Left half of a toy robot's gearbox, 100,000 a year. Datum: wheel axis at the midplane, where the halves meet. Positions are (ahead, up) in mm; "out" is from the midplane.

- Other half: dowels 1.3 × 1.7 at (9.1, 9.3) and (−5.3, −4.8); screws 1.7 × 14 at (19.1, −4.1) and (−4.8, 6.0), driven from this side
- Wheel axle 1.5; wheel from 12 out
- Pressed 1 mm gear pins: (6.5, 0.9), ending 9.0 out; (13.1, 0.5), ending 10.5 out
- Gears of 10.6 on these three axes, outer faces 3.4, 5.3 and 7.3 out
- Motor, 6 across, at (15.8, 6.5), front 4.4 out; its pinion ends 8.0 out, with a gate mark
- Front wheel 7 × 2.3 at (25.2, −4.5), on a 1 mm pin ending 5 out
- Body floor, 8.5 to 9.7 up at 13 ahead, rising 1° from there to front and rear; open from 4.3 to 21.5 ahead, 9.35 out at these ends and 9.8 out at 13 ahead; room above to 11.4 up
- Body apron above the front wheel's cheeks, lower edge −2.6 up
- Feet on both sides, heels from 1.8 out; when the robot pushes, it leans back 3° on a skid between them
- Table 8 below

Tooth forces reach 2.5 N.

Every axis runs sideways, so I draw the mould that way: bosses, bores and walls then come from one plain opening, in ABS with 1.1 mm walls. Two places need cores of their own. The front wheel's cheek is 3.8 mm high, 5.8 long and 7.3 wide; as a solid block it would sink and take several times as long to cool. So it is cored from outside, which leaves about 1.1 mm at its edges and its inner face, and up to 1.7 mm round the pin's hole. The dowel posts are over 3 mm thick, and would be solid beyond the 2 mm that the dowels need, so their holes go on, slightly narrower and with draft, to a depth of 8.2 mm. Inside, walls and floor meet in a 0.55 mm radius.

The wheel gear reaches 5.3 mm below the axis. A floor of 1.1 mm, 1.2 mm above the table, leaves 0.4 mm under its teeth. The axle runs in a 1.58 mm bore from 3.5 to 11.8 mm out; that length keeps the wheel from wobbling.

Each gear pin is pressed into a blind hole, whose floor sets its depth. Both pins end close to the outer face or beyond it, so bosses stand outside the wall there. The bosses inside end 0.1 mm from their gears. Opposite the pinion the wall steps out by 0.4 mm, which leaves 0.6 mm for the gate mark.

A post holds the motor from the front. Two short rails outside grip the body's floor from above and below, so the gearbox needs no screws of its own to the body.

The part in FreeCAD (millimetres):

```python
"""Chassis left. x runs out from the midplane, y to the rear and z up from the table; the wheel axis is at y 13, z 8.

IDLER_PIN is also the length of the first gear's pin, which is pressed into this half.
"""

import math
import FreeCAD as App
import Part
from FreeCAD import Vector

THIN = 1.1
PLAY = 0.1
AXLE_PLAY = 0.08
SNUG = 0.01  # tight on the diameter, in ABS (where a knurl or the other half holds the pin)
LEAD_IN = 0.3
FAR = 40  # past any piece
CLEAR_D = 1.9
BOSS_D = 3.7
TORSO_BOTTOM = 16.5
TORSO_FLOOR = 1.2
APRON_BOTTOM = 5.4
AXLE = (13, 8)
WHEEL_X = 12
AXLE_D = 1.5
AXLE_BOSS_D = 4.2
NOSE_AT = (-12.2, 3.5)
NOSE_PIN = 10
FORK_HALF = 2
FORK_BOTTOM = 1.6
CHASSIS_HALF, CHASSIS_BOTTOM, CHASSIS_TOP, CHASSIS_DECK, CHASSIS_DRAFT = 9.3, 1.2, 19.2, 16.6, 0.6  # the floor lies clear of the wheel gears when the axles sink in their bores
CHASSIS_Y, HUMP_Y, RAIL_Y, RAIL_HIGH = (-8.4, 20), 8.6, (-0.7, 4), 1
CHASSIS_FILLET, CHASSIS_CORNER = THIN / 2, 0.8  # inside radii: between walls and floor, and the least between two walls
GATE_ROOM, GATE_ROOM_D, GATE_PAD_D = 0.4, 1.8, 3.4  # the left wall steps out round the pinion's gate mark
CHASSIS_SCREWS, CHASSIS_DOWELS, DOWEL_D = [(-6.1, 3.9), (17.8, 14)], [(3.9, 17.3), (18.3, 3.2)], 1.3
SKID = [(19, 7), (25.6, 2.8, 1), (25.6, 0.6, 1.4), (22.6, 0.6, 4), (19, 2.2)]  # between the heels: when the robot pushes, it leans back on this by 3 degrees
MODULE = 0.3
PRESSURE = math.radians(20)
PINION, WHEEL = (10, 0.35, 1), (34, -0.35, 1)  # count, shift, addendum
FIRST_X = (5.7, 7.3)
SECOND_X = (3.8, 5.3)
FINAL_X = (1.4, 3.4)
PIN_D = 1
PIN_BOSS_D = 2.9
GEAR_PIN = 18
IDLER_PIN = 7
MOTOR_D = 6
MOTOR_X = 4.4


def polar(centre, radius, angle):
    return centre[0] + radius * math.cos(math.radians(angle)), centre[1] + radius * math.sin(math.radians(angle))


def involute(angle):
    return math.tan(angle) - angle


def centres(gear, other):
    """How far apart two shifted gears run."""
    count, shift, angle = gear[0] + other[0], gear[1] + other[1], PRESSURE
    wanted = involute(PRESSURE) + 2 * math.tan(PRESSURE) * shift / count
    for _ in range(6):
        angle -= (involute(angle) - wanted) / math.tan(angle) ** 2
    return MODULE * count / 2 * math.cos(PRESSURE) / math.cos(angle)


def tip_radius(gear):
    count, shift, addendum = gear
    return MODULE * (count / 2 + shift + addendum)


STAGE = centres(PINION, WHEEL)
SECOND_AT = polar(AXLE, STAGE, 172)
FIRST_AT = polar(SECOND_AT, STAGE, 184)
MOTOR_AT = polar(FIRST_AT, STAGE, 114)
FIRST_END = SECOND_X[0] - 2 * PLAY
FIRST_PIN_X = FIRST_END - PLAY
CHASSIS_INNER = CHASSIS_HALF - THIN


def rise(run, angle):
    return abs(run) * math.tan(math.radians(angle))


def outline(points, x, inset=0):
    """A polygon in y and z; a third number rounds that corner. The inset moves the sides of a counterclockwise one inward."""
    spots, corners = [Vector(x, p[0], p[1]) for p in points], []
    for k, (p, at) in enumerate(zip(points, spots)):
        back = (spots[k - 1] - at).normalize()
        on = (spots[(k + 1) % len(spots)] - at).normalize()
        middle, angle = (back + on).normalize(), back.getAngle(on) / 2
        shift = math.copysign(inset, on.cross(back).x)  # outward at a hollow corner
        at = at + middle * (shift / math.sin(angle))
        r = p[2] - shift if len(p) > 2 and p[2] else 0
        run = r / math.tan(angle)
        corners.append([at + back * run, at + middle * (r / math.sin(angle) - r), at + on * run] if r else [at])
    edges = []
    for this, after in zip(corners, corners[1:] + corners[:1]):
        if len(this) > 1:
            edges.append(Part.Arc(*this).toShape())
        edges.append(Part.LineSegment(this[-1], after[0]).toShape())
    return Part.Wire(edges)


def rect(u0, u1, v0, v1, r=0):
    return [(u0, v0, r), (u1, v0, r), (u1, v1, r), (u0, v1, r)]


def along_x(points, x0, x1, draft=0):
    """An outline in y and z, drawn at x0, narrowing toward x1."""
    if draft:
        return Part.makeLoft([outline(points, x0), outline(points, x1, rise(x1 - x0, draft))], True, True)
    return Part.Face(outline(points, x0)).extrude(Vector(x1 - x0, 0, 0))


def chassis_outline(wall=0):
    front, back, bottom, deck, hump, top = CHASSIS_Y[0] + wall, CHASSIS_Y[1] - wall, CHASSIS_BOTTOM + wall, CHASSIS_DECK - wall, HUMP_Y - wall, CHASSIS_TOP - wall
    corners = [(front, bottom, 1.5 - wall), (back, bottom, 1.5 - wall), (back, deck, 2 - wall), (hump, deck, 0.4 + wall), (hump, top, 1.4 - wall), (front, top, 2.6 - wall)]
    return [(y, z, max(r, CHASSIS_CORNER) if wall else r) for y, z, r in corners]


outer, inner = CHASSIS_HALF, CHASSIS_INNER


def boss(at, d, end, root=inner):
    return Part.makeCone(d / 2 + rise(root - end, CHASSIS_DRAFT), d / 2, abs(end - root), Vector(root, *at), Vector(end - root, 0, 0))


def hole(at, d, mouth, end, lead=LEAD_IN):
    """A hole along x, with a lead-in at its mouth."""
    way = Vector(1, 0, 0)
    cone = Part.makeCone(d / 2 + lead, d / 2, lead, Vector(mouth, *at), way)
    return cone.fuse(Part.makeCylinder(d / 2, end - mouth - lead, Vector(mouth + lead, *at), way))


def past(at, end):
    """The room of a wheel that reaches near a boss."""
    return Part.makeCylinder(tip_radius(WHEEL) + 1.5 * PLAY, end, Vector(0, *at), Vector(1, 0, 0))


thrust, pin_end = FINAL_X[1] + PLAY, GEAR_PIN / 2

room = along_x(chassis_outline(THIN), 0, inner, CHASSIS_DRAFT)
room = room.makeFillet(CHASSIS_FILLET, [e for e in room.Edges if e.CenterOfMass.x > inner - 0.01])

shell = along_x(chassis_outline(), 0, outer, CHASSIS_DRAFT)
cheek = along_x(rect(NOSE_AT[0] - 2, CHASSIS_Y[0] + 2, FORK_BOTTOM, APRON_BOTTOM, 1.4), FORK_HALF, outer, CHASSIS_DRAFT)  # cheek of the front wheel
shell = shell.fuse(cheek).removeSplitter()
core = along_x(rect(NOSE_AT[0] - 2 + THIN, CHASSIS_Y[0], FORK_BOTTOM + THIN, APRON_BOTTOM - THIN, CHASSIS_FILLET), outer, FORK_HALF + THIN, CHASSIS_DRAFT)
core = core.cut(boss(NOSE_AT, PIN_D + PLAY + 2 * THIN, NOSE_PIN / 2 + PLAY + THIN, FORK_HALF))
shell = shell.cut(core)  # cores the cheek from outside, except round the pin's hole
shell = shell.fuse(along_x(SKID, 0, THIN)).removeSplitter()
shell = shell.cut(room)
shell = shell.fuse([boss(at, BOSS_D + 0.2, 0) for at in CHASSIS_SCREWS] + [boss(at, PIN_BOSS_D + 0.2, 0) for at in CHASSIS_DOWELS]).removeSplitter()
shell = shell.fuse([boss(AXLE, AXLE_BOSS_D, WHEEL_X - 0.2, outer), boss(SECOND_AT, PIN_BOSS_D, pin_end + THIN, outer)]).removeSplitter()
rails = (TORSO_BOTTOM - THIN - PLAY / 2, TORSO_BOTTOM + TORSO_FLOOR + 0.15)  # under and over the torso's floor
shell = shell.fuse([along_x(rect(*RAIL_Y, z, z + THIN, 0.3), outer, outer + RAIL_HIGH) for z in rails]).removeSplitter()

second, first, first_end = SECOND_X[1] + PLAY, FIRST_X[1] + PLAY, FIRST_PIN_X + IDLER_PIN
shell = shell.fuse(boss(AXLE, AXLE_BOSS_D, thrust).cut(past(SECOND_AT, second + 0.2))).removeSplitter()
shell = shell.fuse(boss(SECOND_AT, PIN_BOSS_D + 0.3, second).cut(past(FIRST_AT, first + 0.2))).removeSplitter()
shell = shell.fuse([boss(FIRST_AT, PIN_BOSS_D, first), boss(FIRST_AT, PIN_BOSS_D + 0.3, first_end + 0.9, outer)]).removeSplitter()
shell = shell.fuse(boss(polar(MOTOR_AT, MOTOR_D / 2 + 0.2, 100), 1.9, MOTOR_X + PLAY / 2)).removeSplitter()  # holds the motor in its sleeve
shell = shell.fuse(boss(MOTOR_AT, GATE_PAD_D, outer + GATE_ROOM, outer)).removeSplitter()
shell = shell.cut(boss(MOTOR_AT, GATE_ROOM_D, inner + GATE_ROOM))
shell = shell.cut([hole(SECOND_AT, PIN_D - SNUG, second, pin_end), hole(FIRST_AT, PIN_D - SNUG, first, first_end)])  # each pin is pressed to its hole's floor
shell = shell.cut([boss(at, CLEAR_D, 0, outer) for at in CHASSIS_SCREWS] + [hole(at, DOWEL_D + PLAY, 0, 2) for at in CHASSIS_DOWELS])
shell = shell.cut([boss(at, DOWEL_D - PLAY, inner, 0) for at in CHASSIS_DOWELS])  # cores the dowel posts beyond the dowels
shell = shell.cut([hole(AXLE, AXLE_D + AXLE_PLAY, thrust, FAR), hole(NOSE_AT, PIN_D + PLAY, FORK_HALF, NOSE_PIN / 2 + PLAY, 0.4)])

result = shell.removeSplitter()
Part.show(result)
```
